A drive box needs a panel for its hour meter and two round connectors, behind a window in the front cover. Datum: the row's centre line, x from the box's centre, in mm.

The meter needs a 45 × 22.2 opening at x −17.5. Connector barrels of 26.99 and 25.4 pass at x 26.5 and 62.5; each flange is held by four M3 screws on a 26.97 square. The panel hangs on the edge of a deck that spans 17 to 27 above the row, with M3 threads at x −40, 16 and 72, 22 up. Between that edge and the cover there is 3.4. A corner bar begins at x 77.45, 27 up, and stands 0.25 in front of the deck's edge. Plugging in pushes with 100 N. The deck's edge is cut back for the panel, with corners of radius 6, and is flat only from x −51 to 83: keep within that and 20 below the row. Sixty a year.

The panel must hold threads, yet fit in 3.4 mm. Stainless 304 sheet of 3.04 mm leaves 0.36 mm to the cover and gives each M3 six turns in steel.

It hangs by its top edge. A push of 100 N on the row tips it about the deck's lower edge, 17 mm up; the three screws, 5 mm higher, share 100 × 17/5 = 340 N, an easy load for M3. Their heads are countersunk, since the cover lies right in front.

The barrels get 27.5 and 26 mm holes, so the wider connector cannot enter the other's place. A web of 9.25 mm remains between them. The upper right corner is notched, 1 mm clear of the corner bar at its side and 0.5 mm below it. A laser cuts outline and openings; the small holes are drilled, tapped and countersunk in a jig.

CAD program (CadQuery, mm):

```python
"""Connector panel. Its origin lies on the centre line of the meter and the receptacles."""

import cadquery as cq

CLEAR = {3: 3.4, 4: 4.5, 5: 5.5, 6: 6.6, 8: 9.0}
BOX_W = 205
SIDE_T = 6
DECK_W = BOX_W - 2 * SIDE_T
SHELF_T, SHELF_MID = 10, 114  # the shelf is the deck that the panel hangs on; heights here are from the box's underside
SHELF_TOP = SHELF_MID + SHELF_T / 2
BAR_W = 19.05
BAR_T = 12.7
PANEL_X, PANEL_Z, PANEL_T, PANEL_R = (-50, 82), (73.5, 121), 3.04, 1.5
PANEL_SCREW_X, PANEL_SINK_D = (-40, 16, 72), 6.8
ROW_Z, METER_X, RECEPTACLE_X = 92, -17.5, (26.5, 62.5)
METER_CUT = (45, 22.2)  # DIN 43700 cut-out for a 48 x 24 instrument
SHELL_SQUARE = 26.97
SHELL_CUT = (27.5, 26)
SHELL_SCREWS = [(x + a * SHELL_SQUARE / 2, ROW_Z + b * SHELL_SQUARE / 2) for x in RECEPTACLE_X for a in (-1, 1) for b in (-1, 1)]

bar = (
    cq.Workplane("XY")
    .box(BAR_W, BAR_T, PANEL_T, centered=False)
    .edges("|Z")
    .fillet(PANEL_R)
    .translate((DECK_W / 2 - BAR_W - 1, SHELF_TOP - ROW_Z - 0.5, 0))
)

panel = (
    cq.Workplane("XY")
    .box(PANEL_X[1] - PANEL_X[0], PANEL_Z[1] - PANEL_Z[0], PANEL_T, centered=(True, True, False))
    .edges("|Z")
    .fillet(PANEL_R)
    .translate((sum(PANEL_X) / 2, sum(PANEL_Z) / 2 - ROW_Z, 0))
    .cut(bar)  # clears the corner bar
    .faces(">Z")
    .workplane(origin=(0, 0, PANEL_T))
    .moveTo(METER_X, 0)
    .rect(*METER_CUT)
    .cutThruAll()
)
for x, d in zip(RECEPTACLE_X, SHELL_CUT):
    panel = panel.pushPoints([(x, 0)]).hole(d)

panel = (
    panel.pushPoints([(x, z - ROW_Z) for x, z in SHELL_SCREWS])
    .hole(3)  # M3
    .pushPoints([(x, SHELF_MID - ROW_Z) for x in PANEL_SCREW_X])
    .cskHole(CLEAR[3], PANEL_SINK_D, 90)
)

result = panel
```
